- The carrier turns about a rover's kingpin and holds the wheel's drive.
- Datum: steering axis (z, up) crossing the wheel axis (y, outward).
- Steering bearings: two, 45 × 58 × 7 mm, from z = 22 to 36. A 68 mm square cover plate lies at z = 36.1, with M3 threads at x, y = ±27; M3 × 25 screws.
- Steering dog: 16 wide, y = −18 to 8, z = 0 to 9, corner radius 5.5.
- Drive: 50 mm flange seated at y = 66, pilot 36 × 3 mm, four M3 on a 43 mm circle. Its 32 mm motor reaches in to y = 14, and is plugged in from above at y = 19.
- A 3.5 mm lead winds round the steering axis at radii 16 to 21, z = 11 to 15.
- Beyond y = 42 a wheel turns round it, 61 mm in inner radius.
- Loads: 167 N up and 100 N fore-and-aft at the ground (y = 107, z = −75); 12 N m steering torque.
- Sand and splashes; 40 a year.

Two sets of seats at right angles must agree, so I mill the carrier from one block of 6061 instead of joining two turned pieces.

From above, the bores step down: 58 mm for the bearings, 54 mm below them to leave a 2 mm ledge under the outer ring, then 48 mm as room for the coiled lead. That room breaks into the motor bay, so the plug can go in from above. The dog's pocket is at the bottom, with 0.05 mm play on each flank; 12 N m presses its flanks with some 40 MPa.

From the outer end comes a 33 mm bay, 0.5 mm clear of the motor, with a 36 mm pilot bore. Outside, the block follows the motor as a saddle of 18.5 mm radius, leaving 2 mm of wall beneath. It swells to a 50 mm collar where the drive's screws need metal. Four ears on the bearing boss take the cover screws, whose heads sit in bores from below.

The part in CadQuery (millimetres):

```python
"""Carrier."""

import math
import cadquery as cq

CLEAR = {3: 3.4, 4: 4.5, 6: 6.1, 8: 8.2}
HEAD_BORE = {3: 6, 4: 8}
PITCH = {3: 0.5, 4: 0.7, 5: 0.8, 6: 1, 8: 1.25}
LEAD_IN = 0.5
STEER_BEARING = (45, 58, 7)
LOW_PLATE_Z = 36.1
PLATE_SCREW_AT = 27
PLATE_SCREW_SEAT = 16
STEER_BEARING_Z = 22
CARRIER_W, CARRIER_FROM, CARRIER_TO, CARRIER_TOP = 70, -37, 66, 23
SADDLE_R, FLANK_R, FLANK_Z, WING_R, CARRIER_END_R, CARRIER_EDGE_R = 18.5, 30, -16, 4, 3, 2
CARRIER_COLLAR_D, CARRIER_COLLAR_L, BOSS_D, EAR_W, EAR_BLEND = 50, 12, 64, 9, 4
RELIEF_D, RELIEF_Z, ROOM_D, ROOM_Z, MOTOR_BAY_D, MOTOR_BAY_U = 54, 17.5, 48, 9, 33, 12
DOG_W = 16
DOG_FROM = -18
DOG_TO = 8
DOG_R = 5.5
DOG_PLAY = 0.05
DOG_POCKET_Z = -1
HOUSING_PCD = 43
HOUSING_PILOT_D = 36
HOUSING_PILOT_L = 3
HOUSING_THREAD_L = 8


def polar(r, angle):
    return r * math.cos(math.radians(angle)), r * math.sin(math.radians(angle))


def circle_of(diameter, count=4, start=45):
    return [polar(diameter / 2, start + 360 * k / count) for k in range(count)]


def corners_of(x, y):
    return [(x, y), (-x, y), (-x, -y), (x, -y)]


def drill(part, plane, d, depth=None, points=((0, 0),)):
    """A hole down from each point of the workplane."""
    return part.copyWorkplane(plane).pushPoints(list(points)).hole(d, depth)


def core_depth(m, depth):
    return depth + 3 * PITCH[m]


def tap(part, plane, m, depth, points):
    """A blind thread, drilled three pitches deeper."""
    part = drill(part, plane, m, depth, points)
    return drill(part, plane, m - PITCH[m], core_depth(m, depth), points)


def saddle_outline(foot_r=SADDLE_R):
    """The carrier's section across the axle, on a foot of the given radius."""
    reach = SADDLE_R + FLANK_R
    flank_x = math.sqrt(reach ** 2 - FLANK_Z ** 2)
    turn = math.atan2(FLANK_Z, flank_x) + math.acos(
        (foot_r ** 2 + reach ** 2 - FLANK_R ** 2) / (2 * foot_r * reach)
    )
    meet_x, meet_z = foot_r * math.cos(turn), foot_r * math.sin(turn)
    wing_x = CARRIER_W / 2
    wing_z = FLANK_Z + math.sqrt(FLANK_R ** 2 - (flank_x - wing_x) ** 2)
    # a point halfway along the flank's arc
    half = (
        math.atan2(meet_z - FLANK_Z, meet_x - flank_x)
        + math.atan2(wing_z - FLANK_Z, wing_x - flank_x)
    ) / 2
    mid_x = flank_x + FLANK_R * math.cos(half)
    mid_z = FLANK_Z + FLANK_R * math.sin(half)
    outline = (
        cq.Workplane("XY")
        .moveTo(-meet_x, meet_z)
        .threePointArc((0, -foot_r), (meet_x, meet_z))
        .threePointArc((mid_x, mid_z), (wing_x, wing_z))
        .lineTo(wing_x, CARRIER_TOP)
        .lineTo(-wing_x, CARRIER_TOP)
        .lineTo(-wing_x, wing_z)
        .threePointArc((-mid_x, mid_z), (-meet_x, meet_z))
        .close()
    )
    return cq.Sketch().face(outline.val()).vertices(">>Y[1]").fillet(WING_R).reset()


def collar_outline():
    """The carrier's section at its outer end."""
    return saddle_outline(CARRIER_COLLAR_D / 2).vertices("<Y").fillet(EAR_BLEND).reset()


def boss():
    base = cq.Workplane("XY", origin=(0, 0, CARRIER_TOP))
    height = LOW_PLATE_Z - CARRIER_TOP
    body = base.circle(BOSS_D / 2).extrude(height)
    for turn in (45, 135):
        ear = (
            cq.Workplane("XY", origin=(0, 0, CARRIER_TOP))
            .slot2D(2 * math.hypot(PLATE_SCREW_AT, PLATE_SCREW_AT) + EAR_W, EAR_W, turn)
            .extrude(height)
        )
        body = body.union(ear)
    return (
        body.edges("|Z")
        .filter(
            lambda e: abs(math.hypot(e.Center().x, e.Center().y) - BOSS_D / 2) < 0.01
            and min(abs(e.Center().x), abs(e.Center().y)) > 1
        )
        .fillet(EAR_BLEND)
    )


carrier = (
    cq.Workplane("XZ", origin=(0, CARRIER_TO, 0))
    .placeSketch(saddle_outline())
    .extrude(CARRIER_TO - CARRIER_FROM)
    .faces("<Y")
    .edges()
    .fillet(CARRIER_END_R)
)
collar = (
    cq.Workplane("XZ", origin=(0, CARRIER_TO, 0))
    .placeSketch(collar_outline())
    .extrude(CARRIER_COLLAR_L)
)
carrier = carrier.union(collar)

# the long upper edges are rounded
envelope = (
    cq.Workplane("XY", origin=(0, 0, CARRIER_TOP))
    .rect(CARRIER_W, 4 * CARRIER_TO)
    .extrude(-3 * CARRIER_TOP)
    .edges("|Y and >Z")
    .fillet(CARRIER_EDGE_R)
)
carrier = carrier.intersect(envelope).union(boss())

# bearing seat, relief, and the room in which the cable winds
top = cq.Workplane("XY", origin=(0, 0, LOW_PLATE_Z))
carrier = carrier.copyWorkplane(top).cskHole(
    STEER_BEARING[1], STEER_BEARING[1] + 2 * LEAD_IN, 90, LOW_PLATE_Z - STEER_BEARING_Z
)
carrier = drill(carrier, top, RELIEF_D, LOW_PLATE_Z - RELIEF_Z)
carrier = drill(carrier, top, ROOM_D, LOW_PLATE_Z - ROOM_Z)

dog_pocket = (
    cq.Workplane("XY", origin=(0, (DOG_FROM + DOG_TO) / 2, DOG_POCKET_Z))
    .rect(DOG_W + 2 * DOG_PLAY, DOG_TO - DOG_FROM + 10 * DOG_PLAY)
    .extrude(ROOM_Z - DOG_POCKET_Z)
    .edges("|Z")
    .fillet(DOG_R)
)
carrier = carrier.cut(dog_pocket)

plate_screws = corners_of(PLATE_SCREW_AT, PLATE_SCREW_AT)
screw_seat = cq.Workplane("XY", origin=(0, 0, PLATE_SCREW_SEAT))
carrier = drill(carrier, screw_seat, HEAD_BORE[3], CARRIER_COLLAR_D, plate_screws)
carrier = drill(carrier, top, CLEAR[3], points=plate_screws)

# the drive motor lies in here
outer_end = cq.Workplane("ZX", origin=(0, CARRIER_TO, 0))
carrier = drill(carrier, outer_end, MOTOR_BAY_D, CARRIER_TO - MOTOR_BAY_U)
carrier = drill(carrier, outer_end, HOUSING_PILOT_D, HOUSING_PILOT_L + 1)
carrier = tap(carrier, outer_end, 3, HOUSING_THREAD_L, circle_of(HOUSING_PCD))

result = carrier
```
